We need a block that holds both drive motors down on the deck of a sumo robot. Its weight is welcome, since it presses on the wheels: aim for 80 to 110 g.

Datum: middle of the axle, x left, y rearward, z up, in mm.
- Deck: flat at z -7.5, 54 wide, y -15 to 15, but for a stop amid it between the motors: 10.6 in x, 12 in y and 1.2 high. M3 threads at x ±10 and ±22, y -10.5. M3 screws come up through it at x ±22, y 9.
- Motor cans: 15 high, upright flats 12 apart, |x| 5.3 to 30.3. Beyond them the gearboxes are 12 wide and 13 high. The motors must not slide outwards.
- Wheels: from |x| 29, with a recess 22 across round the gearbox.
- On top: a bracket seats at z 11, with M4 screws at x ±22, y 9.
- Motor leads leave forwards in the middle.

Each motor reacts with up to 0.38 N m. Yearly need: 200.

Weight over the axle becomes grip, so I choose brass. The same shape in aluminium would weigh only about 30 g. C360 mills cleanly, and the block comes to about 95 g.

A channel 12.15 mm wide takes the cans by their flats. These are 9 mm high, so 0.38 N m puts about 380 / 9 = 42 N on the walls. The block's underside stands 0.2 mm above the deck, so the screws press the roof on the cans and not the block on the deck.

At each end a claw 8 mm wide reaches into the wheel. It hooks 0.8 mm over the can's shoulder and clears the gearbox by 0.2 mm. Its top corners lie 10.3 mm from the axis, inside the 11 mm radius of the recess.

Pockets 36 mm wide ahead of and behind the channel bring the mass down to the target and leave 1.5 mm channel walls. A 12 mm notch lets the leads out. The M4 threads are 8 mm deep.

CAD program (CadQuery, mm):

```python
"""Motor holder."""

import cadquery as cq

SIDES = (1, -1)  # behind, ahead
M3, M3_PITCH, M3_CLEAR = 3, 0.5, 3.4
M4 = 4
M4_PITCH = 0.7
M3_HEAD_ROOM = 6.2
LEAD_IN = 0.3
GEARBOX_L = 10.5
CAN_D = 15
MOTOR_X = 40.8  # gearbox face
CAN_X = MOTOR_X - GEARBOX_L  # the can's shoulder, which stands 1 over the gearbox
CORNER_R = 3.2
DECK_W, DECK_REAR_Y, DECK_Z, DECK_CORNER_R = 54, 15, -CAN_D / 2, 2
HOLDER_FRONT_Y, HOLDER_TOP = -15, 11
CLAMP_GAP = 0.2  # it stands clear of the deck
HOLDER_Z = DECK_Z + CLAMP_GAP
CHANNEL_W, CHANNEL_TOP, CHANNEL_R = 12.15, CAN_D / 2, 3  # the roof clamps the cans, the walls take the torque by the flats
CLAW_W, CLAW_X, CLAW_TOP = 8, 32.3, 9.5  # at each end a claw reaches into the wheel
CLAW_Z, CLAW_PLAY = 6.7, 0.1  # and hooks over the can's shoulder, so that no motor slides out
RELIEF_W, RELIEF_Y, RELIEF_TOPS = 36, 7.6, (8.5, 5.2)  # hollowed behind and ahead of the motors, which keeps the mass down
LEAD_NOTCH_W, LEAD_NOTCH_TOP = 12, 6.5
SCREW_XS, SCREW_ROW_Y = (-22, -10, 10, 22), 10.5
FRONT_SCREWS = [(x, -SCREW_ROW_Y) for x in SCREW_XS]
FRONT_SEAT_Z = 7.2
FOOT_SCREWS = [(x, 9) for x in SCREW_XS[::3]]
FOOT_TAP_DEPTH = 8
REAR_SCREWS = FOOT_SCREWS  # from below, in line with them
REAR_TAP_DEPTH = 7


def rounded_block(length, width, r, bottom, top, y=0):
    """A block with rounded upright edges, centred on (0, y)."""
    return (
        cq.Workplane("XY", origin=(0, y, bottom))
        .rect(length, width)
        .extrude(top - bottom)
        .edges("|Z")
        .fillet(r)
    )


def holder_block(bottom, top):
    y = (HOLDER_FRONT_Y + DECK_REAR_Y) / 2
    return rounded_block(DECK_W, DECK_REAR_Y - HOLDER_FRONT_Y, DECK_CORNER_R, bottom, top, y)


def is_claw_corner(edge):
    """Whether the edge stands where a claw meets the holder's side."""
    c = edge.Center()
    return abs(abs(c.x) - DECK_W / 2) < 0.01 and abs(abs(c.y) - CLAW_W / 2) < 0.01


def claw_block():
    """The holder at the height of its claws."""
    return (
        holder_block(CLAW_Z, CLAW_TOP)
        .union(rounded_block(2 * CLAW_X, CLAW_W, 0.5, CLAW_Z, CLAW_TOP))
        .edges("|Z")
        .filter(is_claw_corner)
        .fillet(CORNER_R)
    )


def relief(side, top):
    """Behind (1) or ahead of (-1) the channel; it runs out of the holder."""
    y = side * (RELIEF_Y + DECK_REAR_Y / 2)
    return rounded_block(RELIEF_W, DECK_REAR_Y, CORNER_R, HOLDER_Z, top, y)


def drilled(d, depth):
    """The room that a 118 degree drill leaves, from z = 0 down."""
    return (
        cq.Workplane("XZ")
        .polyline([(0, 0), (0, -depth - 0.3 * d), (d / 2, -depth), (d / 2, 0)])
        .close()
        .revolve(360, (0, 0), (0, 1))
    )


holder = holder_block(HOLDER_Z, HOLDER_TOP).edges(">Z").chamfer(LEAD_IN)
holder = holder.union(claw_block())

channel = cq.Workplane("XY", origin=(0, 0, HOLDER_Z)).box(
    2 * DECK_W, CHANNEL_W, CLAW_Z - HOLDER_Z, centered=(True, True, False)
)
roof = rounded_block(2 * (CAN_X + CLAW_PLAY), CHANNEL_W, CHANNEL_R, CLAW_Z, CHANNEL_TOP)
holder = holder.cut(channel).cut(roof)

for side, top in zip(SIDES, RELIEF_TOPS):
    holder = holder.cut(relief(side, top))

lead_notch = cq.Workplane("XY", origin=(0, HOLDER_FRONT_Y, HOLDER_Z)).box(
    LEAD_NOTCH_W, -2 * HOLDER_FRONT_Y, LEAD_NOTCH_TOP - HOLDER_Z, centered=(True, True, False)
)
holder = holder.cut(lead_notch)

# lead-in of the channel
lead_in = (
    cq.Workplane("YZ")
    .polyline([
        (-CHANNEL_W / 2 - LEAD_IN, HOLDER_Z),
        (CHANNEL_W / 2 + LEAD_IN, HOLDER_Z),
        (CHANNEL_W / 2 - LEAD_IN, HOLDER_Z + 2 * LEAD_IN),
        (-CHANNEL_W / 2 + LEAD_IN, HOLDER_Z + 2 * LEAD_IN),
    ])
    .close()
    .extrude(DECK_W, both=True)
)
holder = holder.cut(lead_in)

holder = (
    holder.faces(">Z")
    .workplane(origin=(0, 0, HOLDER_TOP))
    .pushPoints(FRONT_SCREWS)
    .cboreHole(M3_CLEAR, M3_HEAD_ROOM, HOLDER_TOP - FRONT_SEAT_Z)
)
holder = (
    holder.faces(">Z")
    .workplane(origin=(0, 0, HOLDER_TOP))
    .pushPoints(FOOT_SCREWS)
    .hole(M4, FOOT_TAP_DEPTH)
)
for x, y in FOOT_SCREWS:
    room = drilled(M4 - M4_PITCH, FOOT_TAP_DEPTH + 3 * M4_PITCH)
    holder = holder.cut(room.translate((x, y, HOLDER_TOP)))

rear_taps = (
    cq.Workplane("XY", origin=(0, 0, HOLDER_Z))
    .pushPoints(REAR_SCREWS)
    .circle(M3 / 2)
    .extrude(REAR_TAP_DEPTH)
)
rear_bores = (
    cq.Workplane("XY", origin=(0, 0, HOLDER_Z))
    .pushPoints(REAR_SCREWS)
    .circle((M3 - M3_PITCH) / 2)
    .extrude(HOLDER_TOP - HOLDER_Z)
)
holder = holder.cut(rear_taps).cut(rear_bores)

result = holder
```
